A lock cylinder must be fixed in a cabinet handle so that it can be changed from behind, with the handle still on the door. The half cylinder has an M5 thread across its 10 mm web; measured from that thread's axis, the handle offers a flat seat 6.5 mm further forward with an M4 thread along the cylinder, centred 8 mm higher and 3.6 mm out from the web's side. A longer cylinder has its M5 thread 5 mm further back from the same seat and must fit too. Beside the web there is 7.8 mm of room, behind the M5 axis 17 mm, and each handle has two cylinders, one with the seat on its left and one on its right, which makes 40,000 pieces a year.

One piece should serve both cylinder lengths and both sides. It is a block 18 mm long, with the cylinder's screw hole 6.5 mm from one end and 11.5 mm from the other. Turned end for end, it moves the cylinder's thread by the 5 mm that the longer one needs.

Turning swaps the side faces, so the 5.5 mm hole is countersunk on both. The M5 head then sits flush, and the 7.2 mm thickness fits the 7.8 mm beside the web.

A 4.5 mm hole runs through the whole length, 8 mm above the first. An M4 × 30 screw passes through it from behind into the seat, with 12 mm left for the thread.

At this number zinc die casting suits it. The die parts in the middle of the thickness and forms both countersinks, so only the long hole is drilled. It sits out of sight and is only tumbled.

The model, in CadQuery:

```python
"""Cylinder holder."""

import cadquery as cq

LONGER = 5
HOLDER_T, HOLDER_L, HOLDER_LOW, HOLDER_HIGH, HOLDER_EYE = 7.2, 18, -6, 11.5, 8  # heights from the cylinder's screw
SCREW_HOLE, SCREW_HEAD, HOLDER_HOLE = 5.5, 11.2, 4.5
SIDES = (1, -1)


def holder_casting():
    """Its z lies across the door and its x forward along the cylinder, from the middle of the block, 2.5 behind the cylinder's screw. Turned end for end, it takes the longer cylinder"""
    outline = (
        cq.Sketch()
        .push([(0, (HOLDER_LOW + HOLDER_HIGH) / 2)])
        .rect(HOLDER_L, HOLDER_HIGH - HOLDER_LOW)
        .reset()
        .vertices()
        .fillet(0.8)
    )
    holder = cq.Workplane("XY").placeSketch(outline).extrude(HOLDER_T / 2, both=True, taper=0.6)
    for s in SIDES:
        side = cq.Workplane(cq.Plane((0, 0, s * HOLDER_T / 2), (1, 0, 0), (0, 0, s)))
        holder = (
            holder.copyWorkplane(side)
            .pushPoints([(LONGER / 2, 0)])
            .cskHole(SCREW_HOLE, SCREW_HEAD, 90, depth=HOLDER_T / 2)
        )
    return holder


eye = cq.Workplane("YZ").center(HOLDER_EYE, 0).circle(HOLDER_HOLE / 2).extrude(HOLDER_L / 2, both=True)

result = holder_casting().cut(eye)
```
